The finger joins a gripper's swinging jaw to the pad that presses on the work. Origin at the jaw's pivot, y toward the work, z toward the tip.

- The jaw's tang is 18.92 mm wide, from y = 1 to 17, and ends at z = 70. It has M10 threads at z = 37 and 61, and a 5 mm dowel at z = 49 that stands 5 mm out of its outer face.
- The jaw's shoulder ends at z = 26. Wherever the finger is wider than the tang, it swings over body edges that reach 25.7 mm from the pivot.
- The pad sits on the plane y = 14, round a finger 28 mm wide, with M6 screws at x = ±7, z = 88.
- Open, the tip may reach z = 120.
- Load: 320 N outward at z = 88, plus knocks from careless users.
- It must come off and go back in the same place. 600 are needed each year.

Knocks weigh more than the grip here. 320 N at z = 88 pulls the upper M10 screw with only about 0.5 kN, but threads and edges must survive careless users, so the finger is a solid 28 × 28 mm bar of C45, milled.

It starts at z = 26.5, which clears the body's edges by 0.8 mm, and ends at 104.5, so the pad's screws sit in the middle of a 33 mm seat above the tang.

A channel 19 mm wide and 13 mm deep straddles the tang and keeps the finger from twisting. Its 4.5 mm corner radius suits a 9 mm cutter or smaller. The dowel sets the height, so a refitted finger returns to its place.

The channel ends at z = 75, which keeps its sides straight up to z = 70.5, past the tang's end. If it ended at z = 73, its corner radii would begin at z = 68.5, and the tang's top corners, even with 0.3 mm broken off, would foul them by about 0.1 mm.

The M10 heads sink into counterbores 10.5 mm deep and don't catch on anything. The pad's M6 threads are 13 mm deep. The outer side of the tip is bevelled by 14 × 16 mm, which takes mass off the far end, and the lower corners are chamfered.

The part in FreeCAD (millimetres):

```python
"""Finger."""

import FreeCAD as App
import Part
from FreeCAD import Vector

PITCH = {3: 0.5, 4: 0.7, 5: 0.8, 6: 1, 8: 1.25, 10: 1.5}
TAP_DRILL = {3: 2.5, 4: 3.3, 5: 4.2, 6: 5, 8: 6.8, 10: 8.5}
CLEARANCE = {3: 3.4, 4: 4.5, 6: 6.6, 8: 9, 10: 11}
COUNTERBORE = {4: 8, 6: 11, 10: 17}
RUN_OUT = 3  # pitches of drilled hole under a blind thread
EDGE, FINE_EDGE = 0.5, 0.3  # broken edges and lead-ins
SLIP = 0.03  # the dowel's hole is finished this much over the dowel's size
SLOT_W = 19
TANG_OUT = 1
FINGER_M = 10
FINGER_SCREW_Z = (37, 61)
FINGER_DOWEL_Z = sum(FINGER_SCREW_Z) / 2
FINGER_DOWEL_D = 5
FINGER_W = 28
FINGER_OUT, FINGER_IN = -14, 14
FINGER_Z0, FINGER_Z1 = 26.5, 104.5
BEVEL_Y, BEVEL_Z = 14, 16
CORNER_X, CORNER_Z = 4, 5
CHANNEL_Z, CHANNEL_R = 75, 4.5  # its corner radii begin past the tang's end, at z = 70
FINGER_BORE_L = 10.5
FINGER_DOWEL_HOLE_L = 6
PAD_H = 33
PAD_Z = FINGER_Z1 - PAD_H / 2
PAD_M = 6
PAD_SCREW_X = 7
PAD_THREAD_L = 13
TOL = 0.01

INWARD, OUTWARD = Vector(0, 1, 0), Vector(0, -1, 0)


def pilot_depth(size, thread_length):
    return thread_length + RUN_OUT * PITCH[size]


def prism(points, direction):
    return Part.Face(Part.makePolygon(points + points[:1])).extrude(direction)


x0 = -FINGER_W / 2
finger = prism(
    [
        Vector(x0, FINGER_OUT, FINGER_Z0),
        Vector(x0, FINGER_IN, FINGER_Z0),
        Vector(x0, FINGER_IN, FINGER_Z1),
        Vector(x0, FINGER_OUT + BEVEL_Y, FINGER_Z1),
        Vector(x0, FINGER_OUT, FINGER_Z1 - BEVEL_Z),
    ],
    Vector(FINGER_W, 0, 0),
)

# chamfered lower corners
corners = [
    prism(
        [
            Vector(side * (FINGER_W / 2 - CORNER_X), -FINGER_W, FINGER_Z0),
            Vector(side * FINGER_W / 2, -FINGER_W, FINGER_Z0),
            Vector(side * FINGER_W / 2, -FINGER_W, FINGER_Z0 + CORNER_Z),
        ],
        Vector(0, 2 * FINGER_W, 0),
    )
    for side in (-1, 1)
]
finger = finger.cut(corners)
uprights = [
    e for e in finger.Edges
    if abs(e.CenterOfMass.x) > FINGER_W / 2 - TOL and abs(e.CenterOfMass.y) > FINGER_IN - TOL
]
finger = finger.makeChamfer(EDGE, uprights)

# the channel that centres it on the jaw
channel = Part.makeBox(SLOT_W, FINGER_IN - TANG_OUT, CHANNEL_Z, Vector(-SLOT_W / 2, TANG_OUT, 0))
channel = channel.makeFillet(CHANNEL_R, [
    e for e in channel.Edges
    if e.CenterOfMass.z > CHANNEL_Z - TOL and abs(e.CenterOfMass.x) > SLOT_W / 2 - TOL
])
finger = finger.cut(channel)
rim = [
    e for e in finger.Edges
    if e.CenterOfMass.y > FINGER_IN - TOL
    and abs(e.CenterOfMass.x) < SLOT_W / 2 + TOL
    and FINGER_Z0 + EDGE < e.CenterOfMass.z < CHANNEL_Z + TOL
]
finger = finger.makeChamfer(FINE_EDGE, rim)

# counterbored screw holes
for z in FINGER_SCREW_Z:
    start = Vector(0, FINGER_OUT, z)
    finger = finger.cut(Part.makeCylinder(COUNTERBORE[FINGER_M] / 2, FINGER_BORE_L, start, INWARD))
    finger = finger.cut(Part.makeCylinder(CLEARANCE[FINGER_M] / 2, FINGER_W, start, INWARD))

# dowel hole with its lead-in
start = Vector(0, TANG_OUT, FINGER_DOWEL_Z)
dowel_r = (FINGER_DOWEL_D + SLIP) / 2
sink_r = FINGER_DOWEL_D / 2 + EDGE
finger = finger.cut(Part.makeCylinder(dowel_r, FINGER_DOWEL_HOLE_L, start, OUTWARD))
finger = finger.cut(Part.makeCone(sink_r, 0, sink_r, start, OUTWARD))

# threaded holes for the pad
for x in (-PAD_SCREW_X, PAD_SCREW_X):
    start = Vector(x, FINGER_IN, PAD_Z)
    finger = finger.cut(Part.makeCylinder(PAD_M / 2, PAD_THREAD_L, start, OUTWARD))
    finger = finger.cut(Part.makeCylinder(TAP_DRILL[PAD_M] / 2, pilot_depth(PAD_M, PAD_THREAD_L), start, OUTWARD))

result = finger
Part.show(result)
```
